Ten watts of lamp heat must climb past a battery to reach a drone's frame, and four of these posts are the way up: 2.5 W each. They also hang the lamp plate and battery tray from the frame.

Each stands on the lamp plate and ends against the frame's underside, 36.5 mm higher. An M3 screw runs up through its middle and clamps the whole stack. The lowest 10 mm pass through a plastic boss with a 6.1 mm hole, which must be held down at its top but must not carry the clamping force. The post's axis is 26.5 mm from the drone's centreline, and the battery's path takes up 21.75 mm of that.

A hard landing adds some 15 N of pull to each screw. Outdoors, with dew. 8,000 a year.

Heat sets the material and the section. Aluminium 6061-T6 conducts well and turns cleanly from bright bar.

The body is 8 mm across. That leaves 0.75 mm to the battery's path; 10 mm would stand in it. The lowest 10.2 mm step down to a 6 mm spigot that fits the boss. The shoulder holds the plastic down, while the spigot's end stands on the lamp plate and carries the screw's force. For that the spigot is 0.2 mm longer than the boss: were both 10 mm long, a boss moulded 0.1 mm tall would meet the shoulder first, take clamping force and could keep the spigot off the plate that feeds it heat. The spigot's length is held to ±0.05 mm, which is easy on a lathe, so a boss within 0.1 mm of its size has 0.05 to 0.35 mm of play under the shoulder.

With a 3.4 mm bore the spigot has 19 mm² of metal and the body 41 mm². At 2.5 W and 167 W/m K that costs 8.0 K and 9.6 K, about 17.5 K from end to end.

Both ends are faced, since they are heat joints as well as seats, and have only 0.3 mm chamfers to keep the contact wide. I leave the metal bare.

The model, in FreeCAD:

```python
"""Tray post. It stands on the heat spreader, spigot down."""

import FreeCAD as App
import Part
from FreeCAD import Vector

M3_CLEAR = 3.4
DECK_T = 1.5
ARM_Z = 81  # underside of the arms
LOWER_Z = ARM_Z - DECK_T
FLOOR_Z = 48
TRAY_T = 2
RAIL_H = 5
BOSS_H = 3
SPREADER_T = 2
SPREADER_Z = FLOOR_Z - TRAY_T - BOSS_H - SPREADER_T
BOSS_PLAY = 0.2  # keeps the shoulder off a boss moulded tall; the spigot's length is held to 0.05 either way
HANGER_D, SPIGOT_D, SPIGOT_L, HANGER_CHAMFER = 8, 6, BOSS_H + TRAY_T + RAIL_H + BOSS_PLAY, 0.3  # the spigot takes the screw's force past the nylon
HANGER_L = LOWER_Z - SPREADER_Z - SPREADER_T

post = Part.makeCylinder(SPIGOT_D / 2, SPIGOT_L)
post = post.fuse(Part.makeCylinder(HANGER_D / 2, HANGER_L - SPIGOT_L, Vector(0, 0, SPIGOT_L))).removeSplitter()
ends = [e for e in post.Edges if min(abs(e.CenterOfMass.z), abs(e.CenterOfMass.z - HANGER_L)) < 1e-4]
post = post.makeChamfer(HANGER_CHAMFER, ends)
post = post.cut(Part.makeCylinder(M3_CLEAR / 2, HANGER_L))

result = post
Part.show(result)
```
